Background: the most heavily loaded intermediate gear of a model servo. It turns on a fixed, hardened 1.5 mm pin and passes 0.22 N m at stall to the output wheel. Nobody will oil it again after assembly.

Requirements, with heights in mm from its underside:
- Output wheel: 32 teeth, module 0.5, shifted -0.4, axis 10.5 away, from 0.1 to 4.1. The ratio is 3.2, the tooth force 80 N.
- The output's shaft above that wheel is 6.5 across.
- Driving pinion: 9 teeth, module 0.5, shifted +0.4, axis 9.05 away, from 4.05 to 7.25. The ratio is 3. The centre distance includes 0.05 for swelling of that plastic pinion.
- The driving gear's body, 10.4 across, lies below 4.05.
- The gear rests on a hub 2.8 across at -0.05, and the cover's face is at 7.4.
- Quantity: 200,000 a year.

80 N on 4 mm of tooth at module 0.5, with a form factor of about 3, makes 120 MPa at the root. That would break glass-filled nylon, so this gear is steel. Pressed and sintered, both sets of teeth need no cutting.

The 10-tooth pinion points down. The 27-tooth wheel sits on top, from 4.45 mm up, where it passes over the driving gear's body. It is 2.8 mm wide and 14.1 mm across, which leaves 0.2 mm to the output's shaft.

Sintering also answers the lubrication. The pores are filled with oil, and the gear is its own plain bearing. The two tooth forces, at most 120 N together, press on 1.5 x 7.25 mm of bore with 11 MPa.

Powder would not fill the slim pinion round a core rod, so the bore is drilled and reamed afterwards, to 1.52 mm. Cutting smears pores shut, so the reamer must be sharp and take a light last cut, and the oil goes in only after it. The pin is also greased at assembly. A bevel at its lower mouth leads it onto the pin.

The part in CadQuery (millimetres):

```python
"""Third gear."""

import math
import cadquery as cq

MESH_3 = (0.5, 9, 27, 0.04)
MESH_4 = (0.5, 10, 32, 0.06)
PRESSURE_ANGLE, SHIFT = 20, 0.4  # pinions are shifted out, wheels in
FACE_1, FACE_2, FACE_3, FACE_4 = 1.2, 1.8, 2.8, 4.0  # the wheels' widths
DECK = 25.5
THRUST_H = 0.6
END_PLAY = 0.05
GEAR_GAP = 0.35
FIRST_Z = DECK + THRUST_H + END_PLAY
SECOND_Z = FIRST_Z + FACE_1 + GEAR_GAP
THIRD_Z = SECOND_Z + FACE_2 + GEAR_GAP
OUTPUT_Z = THIRD_Z + 0.1
THIRD_WHEEL_Z = OUTPUT_Z + FACE_4 + GEAR_GAP
GEARS_TOP = THIRD_WHEEL_Z + FACE_3
STEEL_BORE = 1.52
BORE_MOUTH_D = 1.9
LEAD_IN = 0.3


def tooth_plan(z, module, count, shift, backlash=0.0, start=0.0):
    """Involute teeth with round roots; the first tooth points to the angle start."""
    a, pitch = math.radians(PRESSURE_ANGLE), module * count / 2
    base, root = pitch * math.cos(a), pitch - module * (1.25 - shift)
    tip, foot = pitch + module * (1 + shift), max(base, root + 0.4 * module)
    involute = lambda t: math.tan(t) - t
    half = lambda r: math.degrees((math.pi / 2 + 2 * shift * math.tan(a) - backlash / module) / count + involute(a) - involute(math.acos(base / r)))
    point = lambda r, turn: (r * math.cos(math.radians(turn)), r * math.sin(math.radians(turn)))
    middle, step = 0.6 * foot + 0.4 * tip, 360 / count
    plan = cq.Workplane("XY", origin=(0, 0, z)).moveTo(*point(foot, start - half(foot)))
    for turn in (start + k * step for k in range(count)):
        plan = (
            plan.threePointArc(point(middle, turn - half(middle)), point(tip, turn - half(tip)))
            .threePointArc(point(tip, turn), point(tip, turn + half(tip)))
            .threePointArc(point(middle, turn + half(middle)), point(foot, turn + half(foot)))
            .threePointArc(point(root, turn + step / 2), point(foot, turn + step - half(foot)))
        )
    return plan.close()


def wheel_plan(z, mesh, toward):
    """A mesh's wheel, with a tooth toward its pinion. It carries all the backlash."""
    return tooth_plan(z, mesh[0], mesh[2], -SHIFT, mesh[3], toward)


def pinion_plan(z, mesh, toward):
    """A mesh's pinion, with a gap toward its wheel."""
    return tooth_plan(z, mesh[0], mesh[1], SHIFT, start=toward + 180 / mesh[1])


def make_third_gear():
    """Steel, since its pinion drives the output with 80 N at stall; its pores hold oil for the bore."""
    height = GEARS_TOP - THIRD_Z
    return (
        pinion_plan(0, MESH_4, 180)
        .extrude(height - FACE_3)
        .union(wheel_plan(height - FACE_3, MESH_3, 0).extrude(FACE_3))
        .cut(cq.Workplane("XY").circle(STEEL_BORE / 2).extrude(height))
        .cut(cq.Workplane("XY").circle(BORE_MOUTH_D / 2).extrude(LEAD_IN, taper=45))
    )


result = make_third_gear()
```
